A tracked wire saw has a welded steel hull, and its 6 mm deck is bolted down along the top of both side walls. This part gives the deck's bolts their hold on one wall. Measured rearward from the front bulkhead's rear face, the M10 × 25 bolts stand at 48, 338 and 528 mm, 10 mm inside the wall, and the deck rests level with the wall's top edge. The rear panel's lip begins at 549 mm, and electrical units on the wall reach to 25 mm below the top edge. A snagged wire pushes the deck forward with 1.5 kN a side, and in a crane lift the hull hangs from it with about 1 kN a side. The hull is wet and muddy outside; 400 are needed a year.

The bolts need deep threads beside a wall, where nobody can hold a nut once the deck is on. A 20 mm square bar of S235 does this. After 6 mm of deck, 19 mm of each bolt is left, and it all finds thread in the 20 mm depth. The bar also leaves 5 mm of steel on each side of an M10 thread and stays above the wall units.

It is 540 mm long, which leaves 8 mm to the bulkhead and 1 mm to the rear lip. The tapped holes lie 40, 330 and 520 mm from its front end and go right through, so chips and water fall out. Bar needs only sawing, drilling and tapping, and its flat side welds straight to the wall. A bent angle would be thinner and would need weld nuts. The loads are small for three M10 bolts.

The model, in FreeCAD:

```python
"""Deck rail. +y is rearward, with the front bulkhead's rear face at y = 22; z = 0 is the top face, under the deck."""

import FreeCAD as App
import Part
from FreeCAD import Vector

rail_w, rail_h, rail_from, rail_to = 20, 20, 30, 570
deck_bolt_ys = (70, 360, 550)

rail = Part.makeBox(rail_w, rail_to - rail_from, rail_h, Vector(-rail_w / 2, rail_from, -rail_h))
holes = [Part.makeCylinder(10 / 2, rail_h, Vector(0, y, -rail_h)) for y in deck_bolt_ys]

result = rail.cut(holes)
Part.show(result)
```
